In a carrying case 389.6 × 325.6 mm inside, this layer parts a drone above from its transmitter below, 600 a year, in 14 mm of height; it is glued under the drone's tray, and both lift out together and may go back turned by half a turn. From its centre, transmitter parts that reach or pass its underside are: two sticks at (−82, −5) and (−82, 105), 9 mm thick, which may lean until their edge is 24 mm away along x; four switch levers between x = −117 and −128 at y = −14, 4, 96 and 114; two 13 mm knobs at (−126, 33) and (−126, 67); and a strap eye 11 mm wide in y at (−71, 50). The drone, 9.5 N, stands on four 10 mm feet at (±55, ±55), and fingers must get hold at the corners.

Nothing may press on the transmitter's controls, so they stand in openings. Sticks, levers and knobs share one U-shaped window. Its legs are 32 mm wide and run 30 mm past each stick's centre, which leaves about 6 mm beside a stick at full lean. A 26 mm wide bar joins the legs over the knobs. The strap eye has its own slot, 20 × 12 mm. That leaves whole foam between the window's legs, where a foot stands.

Both openings are repeated half a turn round, so the layer fits either way. All four feet still meet solid foam, the nearest about 4.5 mm from a slot.

The sheet is 10 mm thick, within the 14 mm allowed. Each foot presses with 9.5 / 4 / 80 = 0.03 MPa, which calls for a dense foam. The corners are cut back by 30 mm for fingers.

Every edge is a straight cut through the sheet, so one steel-rule die makes outline and windows in a single stroke.

CAD program (CadQuery, mm):

```python
"""Foam divider."""

import cadquery as cq

STICK_X = 55
STICK_Y = 85
LUG = (11, 18)
LUG_Y = 82
LUG_T = 1.5
CASE_W = 400
CASE_H = 336
PANEL_T = 4
ALU_T = 1.2
LINER = (CASE_W - 2 * (ALU_T + PANEL_T), CASE_H - 2 * (ALU_T + PANEL_T))
LINER_T = 10
LINER_CORNER = 30
RADIO_POCKET_AT = (-82, 50)
STICK_WINDOW, BROW_WINDOW_YS, LUG_WINDOW, WINDOW_CORNER = (32, 60), (117, 143), (20, 12), 5  # in the divider, across and along the transmitter
SIDES = (1, -1)


def symmetric(half):
    """A whole outline from its right half."""
    return [*half, *((-x, y) for x, y in reversed(half))]


def divider_windows():
    """A U round the sticks, switches and knobs, and a slot for the strap lug's eye."""
    inner, outer = (STICK_X - side * STICK_WINDOW[0] / 2 for side in SIDES)
    low = STICK_Y - STICK_WINDOW[1] / 2
    half = [(inner, BROW_WINDOW_YS[0]), (inner, low), (outer, low), (outer, BROW_WINDOW_YS[1])]
    # The transmitter's face as it lies in its pocket, antenna toward -x
    packed = cq.Plane(
        origin=(RADIO_POCKET_AT[0] + STICK_Y, RADIO_POCKET_AT[1], 0),
        xDir=(0, 1, 0),
        normal=(0, 0, 1),
    )
    return (
        cq.Workplane(packed)
        .polyline(symmetric(half))
        .close()
        .extrude(LINER_T)
        .moveTo(0, LUG_Y - (LUG[1] - LUG_T) / 2)
        .rect(*LUG_WINDOW)
        .extrude(LINER_T)
        .edges("|Z")
        .fillet(WINDOW_CORNER)
    )


# The floor of the upper tray; the transmitter's controls stand free in its windows, and the aircraft's feet stand beside them
windows = divider_windows()
foam = (
    cq.Workplane("XY")
    .box(*LINER, LINER_T, centered=(True, True, False))
    # The foam's corners are cut back, which leaves room for a finger
    .edges("|Z")
    .chamfer(LINER_CORNER)
    # once for each way round that the upper tray can go in
    .cut(windows)
    .cut(windows.rotate((0, 0, 0), (0, 0, 1), 180))
)

result = foam
```
